Two magnets, 15 mm across and 3 mm thick, must face each other 6 mm apart to brake a 0.9 mm aluminium vane on a balance's pointer; their common axis lies 279 mm from the fulcrum and 46 mm above the bench. The vane enters from the fulcrum's side and reaches 291 mm at most. All this stands in a plastic tower, open at 266.5 mm, whose inside narrows from 36 mm at the floor to 24 mm at 87 mm height; the floor's pads lie at 20.8 mm, and M3 screws come up through them at 285 mm, 12.5 mm each side of the middle. Needed: 20,000 a year, indoors.

The magnets need a stiff holder that also leads their field round the back, which calls for iron. Low-carbon steel DC01, 1.21 mm thick, is stamped and bent into a U in a progressive die and zinc plated.

The legs stand 12 mm apart inside, so with two 3 mm magnets glued on, 6 mm remain. The inside of the U's back is at 294.8 mm, about 4 mm beyond the vane's farthest reach, and closes the magnetic path. At the open side the legs turn outward into flanges that taper with the tower, from 35 mm wide at the bottom to 23 mm at the top.

Two feet, 12 mm long, bend outward from the legs onto the floor's pads. Each has a 4.2 mm hole for a pressed-in M3 clinch nut, so the screws from below need no nut held by hand. The legs are cut away round the feet to free those bends.

The model, in CadQuery:

```python
"""Magnet carrier. The steel U that carries the magnets and closes their field; its feet clamp the tower's floor beside both walls."""

import cadquery as cq

SEAT_Z = 18.5
TOWER_FLOOR = 2
TOWER_SCREW_X, TOWER_SCREW_Y, CLINCH_HOLE = 285, 12.5, 4.2
KEEP_T, KEEP_GAP, KEEP_X, KEEP_Z = 1.21, 12, (267.3, 296), (SEAT_Z + TOWER_FLOOR + 0.6, 87)
KEEP_FLANGE = (17.5, 11.6)  # half width below and above
FOOT_L, FOOT_Y, FOOT_Z, FOOT_RELIEF = 12, 17, SEAT_Z + TOWER_FLOOR + 0.3, 4  # the magnet carrier's feet
RELIEF_X = TOWER_SCREW_X - FOOT_L / 2 - 2

t, (x0, x1), (z0, z1) = KEEP_T, KEEP_X, KEEP_Z
r_in, r_out = t, 2 * t  # bend radii
y_in, y_out = KEEP_GAP / 2, KEEP_GAP / 2 + t  # faces of the U's wall

# Half of the U with its flange
channel = (
    cq.Workplane("XY", origin=(0, 0, z0))
    .moveTo(x1 - t, 0)
    .lineTo(x1, 0)
    .lineTo(x1, y_out - r_out)
    .tangentArcPoint((x1 - r_out, y_out), relative=False)
    .lineTo(x0 + t + r_in, y_out)
    .tangentArcPoint((x0 + t, y_out + r_in), relative=False)
    .lineTo(x0 + t, KEEP_FLANGE[0])
    .lineTo(x0, KEEP_FLANGE[0])
    .lineTo(x0, y_in + r_out)
    .tangentArcPoint((x0 + r_out, y_in), relative=False)
    .lineTo(x1 - t - r_in, y_in)
    .tangentArcPoint((x1 - t, y_in - r_in), relative=False)
    .close()
    .extrude(z1 - z0)
)

# The flange narrows toward the top
outline = (
    cq.Workplane("YZ")
    .polyline([(0, z0), (KEEP_FLANGE[0], z0), (KEEP_FLANGE[1], z1), (0, z1)])
    .close()
    .extrude(x1)
)

relief = cq.Workplane("XY", origin=(RELIEF_X, 0, z0)).box(
    x1 - RELIEF_X, 20, FOOT_Z + FOOT_RELIEF - z0, centered=(False, True, False)
)

foot_top = FOOT_Z + t / 2 + FOOT_RELIEF
foot = (
    cq.Workplane("YZ", origin=(TOWER_SCREW_X, 0, 0))
    .moveTo(y_in, foot_top)
    .lineTo(y_in, FOOT_Z + r_out)
    .tangentArcPoint((y_in + r_out, FOOT_Z), relative=False)
    .lineTo(FOOT_Y, FOOT_Z)
    .lineTo(FOOT_Y, FOOT_Z + t)
    .lineTo(y_out + r_in, FOOT_Z + t)
    .tangentArcPoint((y_out, FOOT_Z + t + r_in), relative=False)
    .lineTo(y_out, foot_top)
    .close()
    .extrude(FOOT_L / 2, both=True)
)

clinch_hole = (
    cq.Workplane("XY", origin=(TOWER_SCREW_X, TOWER_SCREW_Y, FOOT_Z - t))
    .circle(CLINCH_HOLE / 2)
    .extrude(3 * t)
)

result = (
    channel.intersect(outline)
    .cut(relief)
    .union(foot)
    .cut(clinch_hole)
    .mirror("XZ", union=True)
    .clean()
)
```
